This part closes the lower end of a spring balancer on a robot arm and passes the spring's force to the rod end below it. Datum: its outer end face, heights upward along the axis.

- A rod end screws in from below: M16, its tip at 22 mm.
- A steel tube, 72 mm outside with 2.5 mm walls, starts at 8 mm and is welded on. A sliding bush of 72.9 mm bore comes down to 14 mm.
- The coil spring, 63 mm outside and 47 mm inside, stands on the part at 12 mm.
- An M12 screw comes down the axis to 28 mm. It holds the balancer closed for fitting and needs at least 15 mm of thread.
- When the balancer shuts, a sleeve inside the spring comes down to 50 mm.

The spring pushes with 690 N to 2.5 kN. The M12 screw carries at most the 690 N. Yearly need: 300.

Everything here lies on one axis, so the cap is turned from a slug of mild steel, which welds well to the tube, and is tapped from both ends.

From below upward:
- **Rim, 72 mm across and 8 mm thick.** It is flush with the tube for a butt weld, which lies 6 mm below the bush.
- **Spigot, 66.7 mm.** It centres the 67 mm bore before welding. Its face at 12 mm is the spring's seat.
- **Boss, 42 mm.** It centres the spring with 2.5 mm of play all round. It rises to 46 mm, which gives the M12 17 mm of thread and stays 4 mm below the sleeve.

The M16 thread is 23 mm deep, 1 mm more than the rod end needs. Its core hole runs on into the M12 thread, so the bore is open right through. The two screws' tips stay 6 mm apart.

At 690 N the M12 sees 690 / 84 mm² = 8 MPa.

The model, in FreeCAD:

```python
"""Lower cap."""

import FreeCAD as App
import Part
from FreeCAD import Vector

EYE_NECK = 44
EYE_SHANK = 66
INNER_D = 72
INNER_WALL = 2.5
CAP_T = 8
CAP_SPIGOT = 4
CAP_BOSS = 42
TIE_THREAD = 18
TIE_BOSS_L = 34
Z = Vector(0, 0, 1)
PITCH = {3: 0.5, 4: 0.7, 5: 0.8, 6: 1, 8: 1.25, 10: 1.5, 12: 1.75, 16: 2}
CORE = {3: 2.5, 4: 3.3, 5: 4.2, 6: 5, 8: 6.8, 10: 8.5, 12: 10.2, 16: 14}


def spun(profile):
    """A solid of revolution from (radius, height) corners."""
    points = [Vector(r, 0, h) for r, h in profile]
    face = Part.Face(Part.makePolygon(points + points[:1]))
    return face.revolve(Vector(0, 0, 0), Z, 360)


def taps(points, way, m, depth, through=False):
    """Tapped holes; a blind one is drilled three pitches deeper."""
    holes = [Part.makeCylinder(m / 2, depth, p, -way) for p in points]
    if not through:
        holes += [Part.makeCylinder(CORE[m] / 2, depth + 3 * PITCH[m], p, -way) for p in points]
    return holes


CAP_STEP = CAP_T + CAP_SPIGOT
TIE_CAP_L = CAP_STEP + TIE_BOSS_L
LOWER_CAP_TAPS = (taps([Vector(0, 0, 0)], -Z, 16, EYE_SHANK - EYE_NECK + 1)
                  + taps([Vector(0, 0, TIE_CAP_L)], Z, 12, TIE_THREAD + 2, True))


def cap(d, wall, boss, length):
    """Welded into a tube's end; its boss centres the spring."""
    spigot = d / 2 - wall - 0.15
    return [(0, 0), (d / 2 - 3, 0), (d / 2, 3), (d / 2, CAP_T), (spigot, CAP_T), (spigot, CAP_STEP - 0.5), (spigot - 0.5, CAP_STEP), (boss / 2, CAP_STEP),
            (boss / 2, length - 2), (boss / 2 - 2, length), (0, length)]


LOWER_CAP = cap(INNER_D, INNER_WALL, CAP_BOSS, TIE_CAP_L)

end = spun(LOWER_CAP)
for hole in LOWER_CAP_TAPS:
    end = end.cut(hole)

result = end.removeSplitter()
Part.show(result)
```
